This body holds the adjustable eyepiece of a microscope. Heights are from its seat on the tube's ring.

- Tube: 30 mm H7 bore. Spring tongues grip from 22 mm below the seat downwards.
- Ring: 34.5 mm top, 30.4 mm hole, and a keyway 2.38 mm wide, 2.5 mm deep, reaching 16.65 mm from the axis. The body must not turn.
- Lens mount, screwing 3.4 mm up and down from mid setting: four-start external thread, 26 mm, 8 mm lead, 24.8 mm root, grooves 0.85 mm wide at the floor with 30° between the flanks, below a 28 mm neck whose shoulder is at +8.5. The cap's underside is at +19.3. A rubber ring at +10.5 needs a 28.1 mm bore to rub in.
- Field stop on the mount's lower end: 27.6 mm flange, from -11.0 to -16.7.
- The body must end the travel both ways, against 200 N.
- It is lifted out by hand. Black inside.
- 400 a year.

One turned brass body can be slide, nut and end stop together. Brass cuts the coarse four-start thread cleanly. The paint is masked from the working surfaces.

The barrel is 29.95 mm in diameter and reaches 26 mm down, so the tongues have 3.6 mm to grip above the end's chamfer. A knurled flange, 34.5 mm wide and 4 mm thick, carries it on the ring and gives the fingers a hold. Above it a 31.5 mm sleeve rises to +15.7, which leaves 0.2 mm under the cap at its lowest.

Inside, the 28.1 mm bore for the rubber ring ends in a shoulder at +5.1, where the neck stops after 3.4 mm. The nut is the next 5 mm. At -7.6 the bore widens from 26.2 to 28 mm, and this step stops the field stop's flange after 3.4 mm upwards.

An M2 hole 1.35 mm below the seat takes a set screw as key. It lies just below the nut, where the wall is 1.9 mm thick.

The model, in build123d:

```python
"""Left barrel. z = 0 is the top of the lens mount's cap at mid setting; the seat on the ring is at z = -22.5."""

from math import radians, tan
from build123d import *

LEFT_MOUTH_AT = 223
CAP_AT = 245.5
BARREL_KEY_DROP = 1.35
NECK_D = 28
NECK_L = 14
MOUNT_THREAD = 26
STOP_RING_TOP = 33.5
BARREL_D = 29.95
BARREL_L = 26
FLANGE_T = 4
LEFT_FLANGE = 34.5
SLEEVE_D = 31.5
SLEEVE_GAP = 6.8
DIOPTRE, DIOPTRE_LEAD, DIOPTRE_STARTS, NUT_L = 3.4, 8, 4, 5  # 5.4 dioptres each way in 153 degrees
NUT_CORE = 25
NUT_ROOT = 26.1
QUICK_FLOOR = 0.85
QUICK_ANGLE = 30
FLUTE_FLANK = 25
KNURL_LINES = 180
KNURL_DEPTH = 0.2


def rod(d, z0, z1):
    """A cylinder on the axis, to add to a turned piece or to take from it."""
    return Solid.make_cylinder(d / 2, abs(z1 - z0), Plane.XY.offset(min(z0, z1)))


def rim(builder, *corners):
    """The circular edges of a turned piece at these (diameter, z)."""
    circles = builder.edges().filter_by(GeomType.CIRCLE)
    return [e for e in circles if any(abs(2 * e.radius - d) < 0.005 and (e.arc_center - Vector(0, 0, z)).length < 0.005 for d, z in corners)]


def knurl(d, z0, z1, count, depth):
    """What the straight flutes of a grip take from a band of diameter d."""
    with BuildPart() as flutes:
        with BuildSketch(Plane.XY.offset(z0)), PolarLocations(d / 2 - depth, count):
            root, mouth = depth / 8, depth / 8 + 1.1 * depth * tan(radians(FLUTE_FLANK))
            Polygon((0, root), (0, -root), (1.1 * depth, -mouth), (1.1 * depth, mouth), align=None)
        extrude(amount=z1 - z0)
    return flutes.part


def quick_thread(floor_d, way, z0, z1, shift=0):
    """The grooves of the dioptre thread between two heights, a turn each. They open outward (way 1) or inward (-1)."""
    pitch, deep = DIOPTRE_LEAD / DIOPTRE_STARTS, 0.8
    floor, mouth = QUICK_FLOOR / 2, QUICK_FLOOR / 2 + deep * tan(radians(QUICK_ANGLE / 2))
    with BuildPart() as groove:
        with BuildLine():
            Helix(DIOPTRE_LEAD, DIOPTRE_LEAD, floor_d / 2)
        with BuildSketch(Plane.XZ), Locations((floor_d / 2, 0)):
            Polygon(*[(0, -floor), (way * deep, -mouth), (way * deep, mouth), (0, floor)][::way], align=None)
        sweep(is_frenet=True)
    return [Pos(Z=(k + shift) * pitch) * groove.part for k in range(round(z0 / pitch) - DIOPTRE_STARTS - 1, round(z1 / pitch) + 1)]


def barrel_blank(mouth, top, flange_d, play):
    """An eyepiece's body, with its flange on the tube ring at z = mouth. The lens mount has play to screw in."""
    with BuildPart() as body:
        end, floor, nut, roof = mouth - BARREL_L, -NECK_L - play, -NECK_L - DIOPTRE, DIOPTRE - STOP_RING_TOP
        add([rod(BARREL_D, end, mouth), rod(flange_d, mouth, mouth + FLANGE_T), rod(SLEEVE_D, mouth, top)])
        add([rod(NECK_D + 0.1, floor, top), rod(MOUNT_THREAD + 0.2, nut, top), rod(NUT_CORE, roof, floor),
             rod(MOUNT_THREAD + 0.2, roof, nut - NUT_L), rod(NECK_D, end, roof)], mode=Mode.SUBTRACT)
        chamfer(rim(body, (BARREL_D, end), (flange_d, mouth + FLANGE_T), (NECK_D + 0.1, top)), 0.4)
        add(knurl(flange_d, mouth + 0.3, mouth + FLANGE_T - 0.5, KNURL_LINES, KNURL_DEPTH), mode=Mode.SUBTRACT)
    return body.part


def barrel(*sizes):
    with BuildPart() as body:
        add(barrel_blank(*sizes))
        for groove in quick_thread(NUT_ROOT, -1, -NECK_L - DIOPTRE - NUT_L, -NECK_L - DIOPTRE, 0.5):
            add(groove, mode=Mode.SUBTRACT)
    return body.part


LEFT_BARREL = (LEFT_MOUTH_AT - CAP_AT, -SLEEVE_GAP, LEFT_FLANGE, DIOPTRE)
BARREL_KEY_SEAT = Pos(Z=LEFT_MOUTH_AT - CAP_AT - BARREL_KEY_DROP) * Rot(Y=90)

with BuildPart() as body:
    add(barrel(*LEFT_BARREL))
    with Locations(BARREL_KEY_SEAT):  # M2, for the key that keeps it from turning with the cap
        add(rod(2, 0, BARREL_D), mode=Mode.SUBTRACT)

result = body.part
```
